A hand-launched survey aeroplane of up to 2.5 kg is pushed by one propeller at its tail.

- The motor gives 0.30 N m at 12,000 rpm. At least 13 N of static thrust is wanted, and useful thrust at a cruise of 17 m/s.
- The hub is clamped on a 6 mm stud between a 15 mm washer and a 14 mm nut, 9 mm apart.
- It turns the way that tightens the nut.
- When the aircraft lies level on its belly, the ground is 122 mm below the shaft.
- The nearest tail surface is about 70 mm ahead.
- It meets grass now and then, and owners replace it themselves, so it must be cheap to make again and again.
- 3,000 a year with new aircraft, spares on top.

The ground sets the size. A radius of 114.3 mm leaves 8 mm under the blade. The pitch of 152 mm gives 30 m/s at 12,000 rpm, well above cruise. With a thrust coefficient of 0.11 the static thrust is about 15 N, to be measured.

Volume and spares justify a mould, so it is injection-moulded in PA6 with 30 percent glass. A diaphragm gate in the hub fills both blades alike, and the bore is then reamed to 6.05 mm to run true. The hub is 14 mm square and 9 mm long, so that each blade curves out of a flat.

The blades are widest, 21 mm, between 42 and 60 mm from the centre. Their thickness falls from about 4 mm near the hub to 1.1 mm at the tip, and the edges are 0.9 mm thick so that they fill.

Spinning pulls each blade with about 350 N. The weakest section is where the root's curve ends, 8.1 mm from the centre: on its 31 mm² that is 11 MPa, and bending by the thrust adds roughly 37 MPa. Moist PA6 with 30 percent glass breaks at about 100 MPa, so the plain section holds twice the load.

A sharp corner between blade and hub can more than double the stress there and throw a blade. So the root has a radius of 2 mm on the aft side, which the thrust stretches, and of about 1 mm in front and at the edges. The curve runs out on the blade in a crease of about 20 degrees, and the mould's edge that forms it is stoned to a radius of 1 mm. Curve and crease raise the 48 MPa by about a quarter, to 60 MPa, and the root holds 1.7 times the load. The curve meets the hub at an open angle, about 1 mm above the blade's aft side, where the root is a third thicker. The blades sit 0.6 mm aft of the hub's middle: without that, the hub would stand only 0.6 mm above them in front, and the curve would fill nearly all of it.

CAD program (build123d, mm):

```python
"""Propeller. The shaft is the z axis, which points aft; z = 0 is the middle of the hub."""

import math
from functools import cache
from build123d import *

PROP_R, PROP_PITCH, PROP_BORE, HUB_W, HUB_L, BLADE_EDGE = 114.3, 152.4, 6.05, 14, 9, 0.9  # 9 x 6 inch; it turns the way that tightens its nut. Its edges are thick enough to fill
HUB_R, BLADE_AFT = 1.5, 0.6  # the hub is square; the blades sit aft of its middle, which leaves room for the root's curve in front
ROOT_R, ROOT_RIM, ROOT_START, ROOT_SUNK, ROOT_DIP = 2, 1, 20, 0.15, 0.1  # the root's curve: its radius aft, its height in front and at the edges, the angle where it starts, how deep in the hub, and how deep it ends in the blade
ROOT_END = (10, 10.8, 4.2, 25)  # the blade's own section a little outside the curve, in a row like the blade's
BLADE = [(0, 9, 4, 0), (7, 10, 4.2, 18), (15, 12.5, 4, 34), (27, 17, 3.2, 39), (42, 21, 2.7), (60, 21, 2.3), (80, 17, 1.8), (97, 12.5, 1.4), (108, 9, 1.2), (PROP_R, 5.5, 1.1)]  # radius, chord, thickness; angle near the hub


def blade_rows():
    """Radius, chord, thickness and angle; outside the root the angle follows from the pitch."""
    return [(*row, math.degrees(math.atan2(PROP_PITCH, 2 * math.pi * row[0])))[:4] for row in BLADE]


def blade_edges(chord, angle):
    """Leading and trailing edge of a blade section, across and along the shaft."""
    return [Vector(way * chord / 2, 0, 0).rotate(Axis.Y, -angle) for way in (-1, 1)]


def blade_section(radius, chord, thick, angle, aft=0, rim=0):
    """The root is higher than the blade by aft on its aft side, and by rim in front and at the edges."""
    lead, trail = (edge + Vector(0, radius, BLADE_AFT) for edge in blade_edges(chord + 2 * rim, angle))
    land, belly = (t / math.cos(math.radians(angle)) for t in (BLADE_EDGE, thick - BLADE_EDGE))
    shape = [(0, 0), (0.08, 0.55), (0.3, 1), (0.65, 0.7), (1, 0)]
    sides = [[lead + (trail - lead) * f + Vector(0, 0, way * (land / 2 + share * belly * h + rise)) for f, h in shape] for way, share, rise in ((-1, 0.8, rim), (1, 0.2, aft))]
    curves = [Edge.make_spline(side, parameters=[f for f, _ in shape]) for side in (sides[0], sides[1])]
    return Wire([curves[0], Edge.make_line(sides[0][-1], sides[1][-1]), curves[1], Edge.make_line(sides[1][0], sides[0][0])])


@cache
def root():
    """The curve in which a blade leaves the hub's flat, from just inside the hub to just inside the blade. It is a piece of its own, as its sections lie too close together for the blade's loft."""
    first, second = blade_rows()[1], ROOT_END
    sections = []
    for k in range(5):
        turn = math.radians(ROOT_START + (90 - ROOT_START) * k / 4)
        radius = first[0] - ROOT_SUNK + ROOT_R * (math.cos(math.radians(ROOT_START)) - math.cos(turn))
        t = (radius - first[0]) / (second[0] - first[0])
        chord, thick, angle = (a + (b - a) * t for a, b in zip(first[1:], second[1:]))
        bend = 1 - math.sin(turn)
        sections.append(blade_section(radius, chord, thick, angle, ROOT_R * bend - ROOT_DIP, ROOT_RIM * bend - ROOT_DIP))
    return Solid.make_loft(sections)


@cache
def blade():
    return Solid.make_loft([blade_section(*row) for row in blade_rows()])


@cache
def propeller_blank():
    with BuildPart() as propeller:
        with BuildSketch():
            RectangleRounded(HUB_W, HUB_W, HUB_R)
        extrude(amount=HUB_L / 2, both=True, taper=1)
        add(blade())
        add(blade().rotate(Axis.Z, 180))
        add(root())
        add(root().rotate(Axis.Z, 180))
    return propeller.part


with BuildPart() as propeller:
    add(propeller_blank())
    Hole(PROP_BORE / 2)

result = propeller.part
```
